In a drone's camera turret this part joins the pan motor to the two cheeks that carry the tilting head. Datum: the crossing of pan axis (z) and tilt axis (x). The pan motor turns it from above, on a face at z = 33, with four M2 threads on a 19 mm circle at 45° and a 7 mm hollow shaft. The cheeks lie against it at x = ±15.3. Each brings two 2 mm screws at y = ±11 and two 2 mm dowels at y = ±6.5, all at z = 29, the dowels reaching 4 mm in. Two 1.6 x 5 mm trim screws with 3 mm heads go into its front (-y) at x = ±10.2, z = 29. The head below is a ball of 25.5 mm radius; the rim of its back cover reaches 25.8 mm, and passes under this part as the head tilts. Leads with plugs of 6 x 2.8 mm come down the shaft and go out to both cheeks at y = 0. A fixed stop 16.5 mm behind the pan axis limits the turn to about 170° each way; the motor peaks at 0.05 N m. 100 a year, outdoors.

Loads are a few newtons, but ducts and holes cross inside, so it is powder printed in PA12. The peg's hole is then drilled and the dowel holes reamed, because they set the tilt axis.

Its underside is an arch of 26.3 mm radius, 0.8 mm clear of the ball and 0.5 mm clear of its cover's rim. Above it there are 6.7 mm of height at the centre. The motor's screws go up from below, with their heads sunk so that 3 mm of nylon is clamped.

A duct 6.6 mm wide and 3.6 mm high runs across from cheek to cheek and meets a 9 mm hole under the motor's shaft, so each lead passes with its plug on. Dowel holes are 2.03 mm for a sliding fit, and the cheeks' screws cut their own threads in 1.6 mm holes, the trim screws in 1.3 mm holes.

At the front, 16.5 mm from the pan axis, a tight hole takes a 2 mm steel peg that meets the stop. At 0.05 N m that is only 3 N.

The part in build123d (millimetres):

```python
"""Camera crown."""

import functools
import math
from build123d import *

ADD, CUT, KEEP = Mode.ADD, Mode.SUBTRACT, Mode.INTERSECT
LOW = (Align.CENTER, Align.CENTER, Align.MIN)
SIDES = (-1, 1)
TURRET_R = 25.5
CHEEK_X = 15.3
CROWN_FROM = 21
CROWN_TOP = 33
CROWN_ARCH = 26.3
BROW = (2.7, 1.8)
TRIM_SCREWS = {"crown": [(29, s * 10.2) for s in SIDES], "cheek": [(17.5, 19.5)]}  # small heads on the front of the fork
TRIM_SEAT_Y = {"crown": -20, "cheek": -14}
PAN_BORE = 7
PAN_PCD = 19
PAN_SCREW_Z = 30
CHEEK_SCREW_Y = 11
CHEEK_SCREW_Z = 29
DUCT_Z, DUCT_HALF = 29.5, 3.3  # ducts and bores pass the 6 x 2.8 plugs of the turret's leads
DOWEL_TIGHT = 1.95
DOWEL_FREE = 2.03
DOWEL_Y = 6.5
DOWEL_DEPTH = 4
PAN_STOP_AT = 16.5
PAN_PEG_Z = 28
PILOT_2 = 1.6
CENTRE = [(0, 0)]


def polar(r, angle, at=(0, 0)):
    return (at[0] + r * math.cos(math.radians(angle)), at[1] + r * math.sin(math.radians(angle)))


def circle_of(pcd, count, start=0, at=(0, 0)):
    return [polar(pcd / 2, start + 360 * k / count, at) for k in range(count)]


def rounds(spots, d, start, end, mode=ADD, plane=Plane.XY):
    """Bosses or holes square to a plane, between two levels."""
    with Locations(*[plane.location * Pos(u, v, min(start, end)) for u, v in spots]):
        Cylinder(d / 2, abs(end - start), align=LOW, mode=mode)


def block(x0, x1, y0, y1, z0, z1, mode=ADD):
    with Locations(((x0 + x1) / 2, (y0 + y1) / 2, (z0 + z1) / 2)):
        Box(abs(x1 - x0), abs(y1 - y0), abs(z1 - z0), mode=mode)


ALONG_X = Plane.YZ  # spots are (y, z), levels are x
ALONG_Y = Plane((0, 0, 0), x_dir=(0, 0, 1), z_dir=(0, 1, 0))  # spots are (z, x), levels are y
PAN_ROTOR_HOLES = circle_of(PAN_PCD, 4, 45)
CHEEK_SCREWS, CHEEK_DOWELS = [[(s * y, CHEEK_SCREW_Z) for s in SIDES] for y in (CHEEK_SCREW_Y, DOWEL_Y)]
PAN_PEG = [(0, -PAN_STOP_AT)]


def trim_seats(name):
    rounds(TRIM_SCREWS[name], 3.4, -30, TRIM_SEAT_Y[name], CUT, ALONG_Y)
    rounds(TRIM_SCREWS[name], 1.3, -30, TRIM_SEAT_Y[name] + 5.6, CUT, ALONG_Y)


@functools.cache
def make_camera_crown():
    with BuildPart() as crown:
        rounds(CENTRE, 2 * (CROWN_ARCH + BROW[0]), -30, 30, ADD, ALONG_Y)  # the brow over the head
        rounds(CENTRE, 2 * TURRET_R, CROWN_FROM, CROWN_TOP, KEEP)
        rounds(CENTRE, 2 * (TURRET_R - BROW[1]), CROWN_FROM, CROWN_TOP)
        block(-CHEEK_X, CHEEK_X, -30, 30, CROWN_FROM, CROWN_TOP, KEEP)
        rounds(CENTRE, 2 * CROWN_ARCH, -30, 30, CUT, ALONG_Y)
        trim_seats("crown")
        # the pan peg's hole, the cable duct, and holes for screws and dowels
        rounds(PAN_PEG, DOWEL_TIGHT, PAN_PEG_Z, CROWN_TOP, CUT)
        block(-CHEEK_X, CHEEK_X, -DUCT_HALF, DUCT_HALF, DUCT_Z - 1.8, DUCT_Z + 1.8, CUT)
        rounds(CENTRE, PAN_BORE + 2, DUCT_Z - 1.8, CROWN_TOP, CUT)
        rounds(PAN_ROTOR_HOLES, 2.2, 0, CROWN_TOP, CUT)
        rounds(PAN_ROTOR_HOLES, 4.2, 0, PAN_SCREW_Z, CUT)
        for s in SIDES:
            rounds(CHEEK_SCREWS, PILOT_2, s * CHEEK_X, s * (CHEEK_X - 6.5), CUT, ALONG_X)
            rounds(CHEEK_DOWELS, DOWEL_FREE, s * CHEEK_X, s * (CHEEK_X - DOWEL_DEPTH - 0.5), CUT, ALONG_X)
    return crown.part


result = make_camera_crown()
```
